Water must not enter a boat's hull where its hinge feet are screwed to the deck. This part seals under one foot.

1. The foot's sole is flat, 42 × 52 mm, with corners of 10 mm radius. The deck under it is moulded plastic.
2. From the sole's centre, two blind rivet nuts sit in the deck at 18 mm to either side along the 52 mm length. Their heads are 11 mm across and stand 1 mm above the deck.
3. The foot is tightened down hard on those heads, and must not rock.
4. Salt water, sun, and years without attention.
5. Needed: 1,200 a year.

The nuts' heads fix the gap at 1 mm, so the rubber should only seal and never carry the foot. Two holes of 11.2 mm let the heads pass through, and the screws then tighten metal on metal.

Sheet of 1.2 mm should close to 1 mm, a squeeze of 17%, however hard the screws are turned. It must be ordered to ±0.1 mm, which gives 9 to 23%; common sheet, at ±0.2 mm, may not be squeezed at all. The outline is a ring round each hole, with a strip that joins the two into one piece. Between a hole and the nearer end of the sole there is room for 26 − 18 − 5.6 = 2.4 mm; rings and strip are that wide, and the rings 16 mm outside.

A gasket over the whole sole would be too wide to close. Solid rubber keeps its volume: 1,900 mm² squeezed by 0.2 mm must push out 380 mm³, over 2 mm all round the sole. Gripped by both faces, that takes tens of kilonewtons, and two M6 screws give about 12; they would sooner drag the nuts up out of the plastic. Less than 1 kN a screw closes the narrow rings and their strip, and the rubber swells against the nuts' heads. Water may lie under the rest of the sole, where the deck has no holes.

EPDM stands sun and salt water. A flat shape with two round holes is cut in one stroke with a steel-rule die.

The model, in build123d:

```python
"""Foot gasket."""

from build123d import *

SIDES = (1, -1)
GASKET_SHEET = 1.2
RIVET_NUT_WALL, RIVET_NUT_RIM = 1.5, 1  # fittings on closed parts of the hull are screwed from outside, into blind rivet nuts
FOOT_BASE, FOOT_SCREW = (42, 52, 4), (6, 18)


def rivet_nut_head(d):
    return d + 2 * (RIVET_NUT_WALL + RIVET_NUT_RIM)


thickness = GASKET_SHEET
holes = [(0, side * FOOT_SCREW[1]) for side in SIDES]
d = rivet_nut_head(6) + 0.2
band = FOOT_BASE[1] / 2 - FOOT_SCREW[1] - d / 2  # the rings reach the sole's ends; wider rubber would not close

with BuildPart() as plate:
    with BuildSketch():
        Rectangle(band, 2 * FOOT_SCREW[1])  # the strip that joins the rings
        if holes:
            with Locations(*holes):
                Circle(d / 2 + band)
                Circle(d / 2, mode=Mode.SUBTRACT)
    extrude(amount=thickness)

result = plate.part
```
